The base axis of a robot turns ±170°, which leaves no room for cushions on a fixed stop in the path of its dog. A loose ring is to take the dog's push and carry it round to a block on the far side.

Datum: the base axis, at the floor of a round recess of radius 98 mm.

- The dog is a 12 mm steel pin at radius 74 mm. Its lower end is 1 mm above the floor. At mid-travel it stands just inside the block's middle.
- The block and its two cushions fill ±28° about that middle. The ring rests against the cushions.
- On the cushions' inner side, horns of the block cover radii 80.7 to 86.7 mm, out to ±25°.
- Parts turning above leave 14 mm of height. Inside, a gear flange has a radius of 57.5 mm.
- The drive pushes with 98 N m. In a crash the horns yield at about 15 kN each; the ring must survive that.
- Greased; 1,500 a year.

The crash sets the material. A horn yielding with 15 kN at radius 83.7 mm means about 17 kN at the dog without friction. But the push also presses the band against the rim over 152°, and at a greased friction of 0.1 this adds 30%: about 22 kN, on a tooth with 7.5 mm of lever. The tooth is 10 mm wide and 12.7 mm thick, so it sees about 22,000 × 7.5 / 212 = 780 MPa. Mild steel would bend; wear steel of 450 HB, which yields at about 1,100 MPa, does not. The same plate resists the dog's blows, and it is laser-cut to shape in one step.

The band covers the 304° that block and cushions leave free. It runs from radius 80.7 to 97.7 mm, so the rim guides it with 0.3 mm of play and its ends cover both cushion and horn.

The tooth reaches in to radius 68 mm, past the whole dog. The dog touches it 8.5° before its middle, at 171.5°, just outside the range. The thickness of 12.7 mm leaves 1.3 mm under the turning parts. The tooth's corners are rounded by 2 mm.

The part in build123d (millimetres):

```python
"""Stop ring."""

from math import cos, radians, sin
from build123d import *

def polar(r, angle):
    return r * cos(radians(angle)), r * sin(radians(angle))


DECK_D = 196
STOP_D = 12
PAD_WIDTH = 17
J1_STOP_R = 74
J1_PAD_R = (DECK_D - PAD_WIDTH) / 2 - 0.3
RING_T = 12.7
RING_TOOTH = 10
BLOCK_SPAN = 32
J1_PAD_SPAN = 12


def arc_band(r, span, width=PAD_WIDTH):
    """A stretch of a ring, with radial ends."""
    outer, inner = ([polar(r + side * width / 2, a) for a in (-span / 2, 0, span / 2)] for side in (1, -1))
    with BuildSketch() as band:
        with BuildLine():
            ThreePointArc(*outer)
            Line(outer[2], inner[2])
            ThreePointArc(*inner[::-1])
            Line(inner[0], outer[0])
        make_face()
    return band.sketch


tip = J1_STOP_R - STOP_D / 2
with BuildPart() as slider:
    with BuildSketch() as outline:
        add(arc_band(J1_PAD_R, 360 - BLOCK_SPAN - 2 * J1_PAD_SPAN))
        with Locations((tip, 0)):
            Rectangle(J1_PAD_R - tip, RING_TOOTH, align=(Align.MIN, Align.CENTER))
        fillet([v for v in outline.vertices() if v.X > 0], 2)
        fillet([v for v in outline.vertices() if v.X < 0], 0.5)
    extrude(amount=RING_T)

result = slider.part
```
